Installers punch eight solid wires, 22 to 26 AWG, into this block with a 110 or LSA tool. It belongs to the rear of a patch panel and stands on a circuit board. Datum: centre of its footprint on the board, z away from the board.

Eight slit metal forks stand at 3.81 mm pitch, flat along the row. Each is 0.4 mm thick, 2.7 mm wide at most and 9.3 mm tall. Its slit takes the wire between z 7.5 and 8.8. Below z 1.2 it narrows to a 1.8 mm tail, which is soldered in the board; just above, barbs measure 2.7 mm over. The forks are all that holds the block down.

The next block in the row is centred 30.9 mm away. A cable support begins 3.5 mm to one side, with its top at z 7.4. The tool strikes with up to 150 N. Wires come as twisted pairs and must be easy to part. Quantity: 600,000 a year.

Everything here can be formed along one pull, so a plain two-plate mould will do. I choose PC V0 for its toughness under the tool.

The block is 30.6 mm long, which leaves 0.3 mm to the next, and 6 mm wide at the base. Wire slots 0.85 mm wide pinch the insulation. Their floor at z 7.6 stops the wire in the fork's slit, 0.2 mm above the cable support.

Between the two wires of a pair stands a pointed tooth, 13.9 mm high with a 1 mm tip, that parts them. Between pairs the teeth are blunt and 13 mm high, so the installer can see and feel which is which.

The forks drop in from above. Their barbs bite 0.045 mm a side in seats 2.61 mm wide; above these the pocket widens to free the arms. The forks' shoulders rest on a floor 1.2 mm thick and so hold the block on the board. A pocket of 1.5 x 2.9 mm round each slit takes the tool's blade.

The part in CadQuery (millimetres):

```python
"""Terminal block."""

from math import radians, tan
import cadquery as cq

DRAFT = 0.5
SLOPE = tan(radians(DRAFT))
ROOT_R = 0.5  # inside corners of the mouldings
WAYS = 8
TANG = 0.1
GRIP = 0.09
FIT = 0.1
FORK_PITCH = 3.81
BLOCK_L, BLOCK_W, BASE_H, TOOTH_W = 30.6, 6, 7, 4.8
HIGH_TOOTH, LOW_TOOTH, HIGH_TIP, LOW_TIP, THROAT = 13.9, 13, 1, 2.4, 11.4
WIRE_SLOT, WIRE_Z, TOOL_L, TOOL_W, SEAT_W, SEAT_H, LEDGE = 0.85, 7.6, 1.5, 2.9, 0.45, 1.5, 1.2
FORK_W = 2.7
FORK_BASE_W = 2.5
FORK_TAIL_W = 1.8


def row(count, pitch):
    """Evenly spaced places about 0, from the right: way 1 lies at +x."""
    return [((count - 1) / 2 - k) * pitch for k in range(count)]


def mirrored(half):
    """An outline, anticlockwise, from its right half."""
    return half + [(-x, y) for x, y in reversed(half)]


# a pointed tooth parts each pair, a blunt one stands between pairs
block = cq.Workplane("XZ").rect(BLOCK_L, WIRE_Z, centered=(True, False)).extrude(BLOCK_W, both=True)
root = (FORK_PITCH - WIRE_SLOT) / 2
for k, x in enumerate(row(WAYS + 1, FORK_PITCH)):
    tip, height = (HIGH_TIP, HIGH_TOOTH) if k % 2 else (LOW_TIP, LOW_TOOTH)
    half = [(root, WIRE_Z), (root - (THROAT - WIRE_Z) * SLOPE, THROAT), (tip / 2, height)]
    tooth = cq.Workplane("XZ", origin=(x, 0, 0)).polyline(mirrored(half)).close().extrude(BLOCK_W, both=True)
    block = block.union(tooth)
block = block.intersect(
    cq.Workplane("XZ")
    .polyline(mirrored([(BLOCK_L / 2, 0), (BLOCK_L / 2 - HIGH_TOOTH * SLOPE, HIGH_TOOTH)]))
    .close()
    .extrude(BLOCK_W, both=True)
)
block = block.intersect(
    cq.Workplane("YZ")
    .polyline(mirrored([(BLOCK_W / 2, 0), (BLOCK_W / 2 - BASE_H * SLOPE, BASE_H), (TOOTH_W / 2, BASE_H),
                        (TOOTH_W / 2 - (HIGH_TOOTH - BASE_H) * SLOPE, HIGH_TOOTH)]))
    .close()
    .extrude(BLOCK_L, both=True)
)

# room for the tool's blade
ports = cq.Sketch().rarray(FORK_PITCH, 1, WAYS, 1).rect(TOOL_L, TOOL_W).reset().vertices().fillet(ROOT_R)
block = block.cut(
    cq.Workplane("XY").workplane(offset=LEDGE).placeSketch(ports).extrude(HIGH_TOOTH, taper=-DRAFT)
)

# seats that grip the forks and free their arms
block = block.cut(
    cq.Workplane("XY")
    .workplane(offset=LEDGE)
    .rarray(FORK_PITCH, 1, WAYS, 1)
    .rect(FORK_BASE_W + 2 * TANG - GRIP, SEAT_W)
    .extrude(SEAT_H)
)
spread = 2 * HIGH_TOOTH * SLOPE
arm_room = (
    cq.Workplane("XY")
    .workplane(offset=LEDGE + SEAT_H)
    .rect(FORK_W, SEAT_W)
    .workplane(offset=HIGH_TOOTH)
    .rect(FORK_W + spread, SEAT_W + spread)
    .loft(ruled=True)
)
for x in row(WAYS, FORK_PITCH):
    block = block.cut(arm_room.translate((x, 0, 0)))

# the forks' shoulders hold this floor on the board
block = block.cut(
    cq.Workplane("XY").rarray(FORK_PITCH, 1, WAYS, 1).rect(FORK_TAIL_W + FIT, SEAT_W).extrude(LEDGE)
)

result = block
```
